An action camera under a small aircraft sits on a tray between two side plates, which swing together about a tilt axis. The whole cradle also rolls with the yoke above it.

Geometry:
- the roll axis runs fore and aft, 126 mm above the floor
- the tilt axis runs across, 72 mm below the roll axis
- the side plates are 1.5 mm thick and rounded to a 32 mm radius about the tilt axis; their inner faces lie 74 mm left and 67.5 mm right of the roll axis
- the tray's top is 26 mm below the tilt axis

Requirements:
- 0.19 kg of camera, 60 mm wide and 24 mm deep, held by a 20 mm strap round the tray, or by a 1/4-20 screw
- about 32 N downwards in a hard landing
- clear of the floor at 20° of roll either way and tilt from 30° up to 60° down
- 200 a year

Floor clearance shapes the outline. A plain rectangle, 141.5 x 56 mm, would strike the floor by about 4 mm at full roll with the camera tilted some 45° down. Cutting each corner back 16 mm lengthwise and 11 mm across lifts the lowest point to 1.6 mm above the floor.

The tray spans the side plates like a beam. 32 N at mid-span gives 1.1 N m; over the 50 mm left beside the slots, a 1.5 mm plate sees about 60 MPa. Phenolic laminate bears about 100 MPa, and a 1 mm plate would exceed that.

Two 8 mm tabs at each end pass through the side plates and are set in epoxy. Small relief holes at their roots let them seat square after routing. A 24 x 6.5 mm slot, to the left of the strapped camera, takes a camera screw. Two long slots run beside the camera, with two short ones near the right end.

CAD program (CadQuery, mm):

```python
"""Camera tray. The origin is the middle of its underside, 3.25 mm left of the roll axis and 27.5 mm straight below the tilt axis; x runs right, y back and z up."""

import cadquery as cq

THIN = 1.5
RELIEF_R = 0.8
HORN_FACE = 13
TILT_SERVO_X = 82
CRADLE_X = (-74, TILT_SERVO_X - HORN_FACE - THIN)
CRADLE_W = 56
CRADLE_CORNER = (16, 11)  # cut off, so that the tray clears the ground at full roll and any tilt
CRADLE_TAB_Y, CRADLE_TAB_W, CRADLE_TAB_L = 8, 8, 3.5
CRADLE_SLOTS = ((114, 3, [(0, -20), (0, 20)]), (9, 3, [(42, -7), (42, 7)]), (24, 6.5, [(-44, 0)]))  # length, width, places; the last takes a 1/4-20 camera screw


length = CRADLE_X[1] - CRADLE_X[0]
(x, y), (along, across) = (length / 2, CRADLE_W / 2), CRADLE_CORNER
tab_front, tab_back = CRADLE_TAB_Y - CRADLE_TAB_W / 2, CRADLE_TAB_Y + CRADLE_TAB_W / 2

# One quarter of the tray, with a relief on each side of the tab, mirrored to the whole
tray = (
    cq.Workplane("XY")
    .lineTo(x, 0)
    .lineTo(x, tab_front - 2 * RELIEF_R)
    .threePointArc((x - RELIEF_R, tab_front - RELIEF_R), (x, tab_front))
    .lineTo(x + CRADLE_TAB_L, tab_front)
    .lineTo(x + CRADLE_TAB_L, tab_back)
    .lineTo(x, tab_back)
    .threePointArc((x - RELIEF_R, tab_back + RELIEF_R), (x, tab_back + 2 * RELIEF_R))
    .lineTo(x, y - across)
    .lineTo(x - along, y)
    .lineTo(0, y)
    .close()
    .extrude(THIN)
    .mirror("XZ", union=True)
    .mirror("YZ", union=True)
)

for slot_length, slot_width, points in CRADLE_SLOTS:
    slots = cq.Workplane("XY").pushPoints(points).slot2D(slot_length, slot_width).extrude(THIN)
    tray = tray.cut(slots)

result = tray
```
